A driven robot wheel turns round its own gearbox. This fixed part carries the wheel's bearings outside and the gearbox inside. Distances run outboard from the rocker arm's outer face.

- Arm: 12 mm thick, bore 100 mm, six 9 mm holes on a 118 mm circle.
- Gearbox: body 79.94 mm across, put in from inboard. Its 99 mm flange seats at -4 mm and has six 5.5 mm holes on a 90 mm circle.
- Shaft seal 95 x 110 x 6 mm, from 12.5 to 18.5 mm, turning with the hub.
- Two ball bearings 90 x 115 x 13 mm, at 20 to 33 and 38 to 51 mm, with a 5 mm spacer between the inner rings and another between the outer ones. Their outer rings turn.
- The hub begins at 12 mm; its cap closes at 62 mm.
- Tyre load 3 kN, doubled over sills, at 45.5 mm. Gearbox torque up to 129 N m.
- 80 a year.

Gearbox and bearings fix most diameters: bore 80, bearing seat 89.98 mm, so a 5 mm wall. Load isn't the problem. At the inner bearing 6,000 x 25.5 = 153 N m on 26,900 mm³ gives 6 MPa. I choose C45 for the seal's running land, the threads and the circlip groove, which leaves only 3.25 mm of wall.

It is turned from tube. Both bearing seats and the 95 mm seal land are cut in one chucking, so they run true to each other. The land's step is also the inner bearing's shoulder. The inner rings stand still, so they may slide on, and a 90 mm circlip at 51 mm holds them.

A 136 mm flange, 10 mm thick, lies on the arm and is tapped M8 for screws from inboard. The pilot is only 4 mm long, because the gearbox's flange shares the arm's bore. Six M5 threads in that end hold the gearbox. The outer end stops at 61 mm, 1 mm short of the cap.

The model, in build123d:

```python
"""Spindle."""

from functools import cache
from math import cos, radians, sin, tan
from build123d import *

ROCKER_IN = 102
ROCKER_T = 12
PILOT_D = 100
SPINDLE_IN = 110
SPINDLE_END = 175
SPINDLE_PCD = 118
MOTOR_PCD = 90
GEARBOX_D = 80
BEARING_BORE = 90
BEARING_W = 13
BEARING_AT = 134
SPACER_W = 5
BEARING_END = BEARING_AT + 2 * BEARING_W + SPACER_W
SEAL_BORE = 95


def outline(points, plane=Plane.XY):
    """A closed sketch through points (u, v) or (u, v, corner radius)."""
    corners, rounds = [Vector(*p[:2]) for p in points], []
    for k, (corner, p) in enumerate(zip(corners, points)):
        a, b = ((corners[n % len(points)] - corner).normalized() for n in (k - 1, k + 1))
        r, half = p[2] if len(p) > 2 else 0, radians(a.get_angle(b)) / 2
        rounds.append((corner + a * r / tan(half), corner + (a + b).normalized() * (r / sin(half) - r), corner + b * r / tan(half)) if r else (corner,))
    edges = []
    for before, arc in zip(rounds[-1:] + rounds, rounds):
        if (arc[0] - before[-1]).length > 1e-6:
            edges.append(Edge.make_line(before[-1], arc[0]))
        if len(arc) == 3:
            edges.append(Edge.make_three_point_arc(*arc))
    face = Face(Wire(edges))
    return plane * (face if face.normal_at().Z > 0 else -face)


def box_points(u0, u1, v0, v1, *radius):
    return [(u0, v0, *radius), (u1, v0, *radius), (u1, v1, *radius), (u0, v1, *radius)]


def circle_of(d, count, start=0):
    return [(d / 2 * cos(radians(start + 360 * k / count)), d / 2 * sin(radians(start + 360 * k / count))) for k in range(count)]


def bosses(d, places, start, end, plane=Plane.XY, mode=Mode.ADD):
    with Locations(*[plane * Pos(u, v, (start + end) / 2) for u, v in places]):
        Cylinder(d / 2, abs(end - start), mode=mode)


def holes(d, places, start, end, plane=Plane.XY):
    bosses(d, places, start, end, plane, Mode.SUBTRACT)


def turned(points, place=Location(), mode=Mode.ADD):
    """Revolves points (radius, height) about the z axis of a place."""
    revolve(place * outline(points, Plane.XZ), Axis(place), mode=mode)


MOTOR_SCREWS = circle_of(MOTOR_PCD, 6)


@cache
def make_spindle():
    """Heights are distances outboard from the robot's centre plane; the rocker arm's outer face lies at 114."""
    bore, pilot, seat, flange, end = GEARBOX_D / 2, PILOT_D / 2 - 0.02, BEARING_BORE / 2 - 0.01, ROCKER_IN + ROCKER_T, SPINDLE_END
    with BuildPart() as spindle:
        turned([(bore + 1, SPINDLE_IN), (pilot - 0.5, SPINDLE_IN), (pilot, SPINDLE_IN + 0.5), (pilot, flange), (68, flange), (68, flange + 10), (SEAL_BORE / 2, flange + 10),
                (SEAL_BORE / 2, BEARING_AT - 0.5), (SEAL_BORE / 2 - 0.5, BEARING_AT), (seat, BEARING_AT), (seat, end - 1), (seat - 1, end),
                (bore + 1, end), (bore + 1, end - 2), (bore, end - 3), (bore, SPINDLE_IN + 1)])
        turned(box_points(43.25, seat, BEARING_END, BEARING_END + 3.15), mode=Mode.SUBTRACT)  # groove for DIN 471 circlip 90
        holes(8, circle_of(SPINDLE_PCD, 6), flange, flange + 10)
        holes(5, MOTOR_SCREWS, SPINDLE_IN, SPINDLE_IN + 13)
    return spindle.part


result = make_spindle()
```
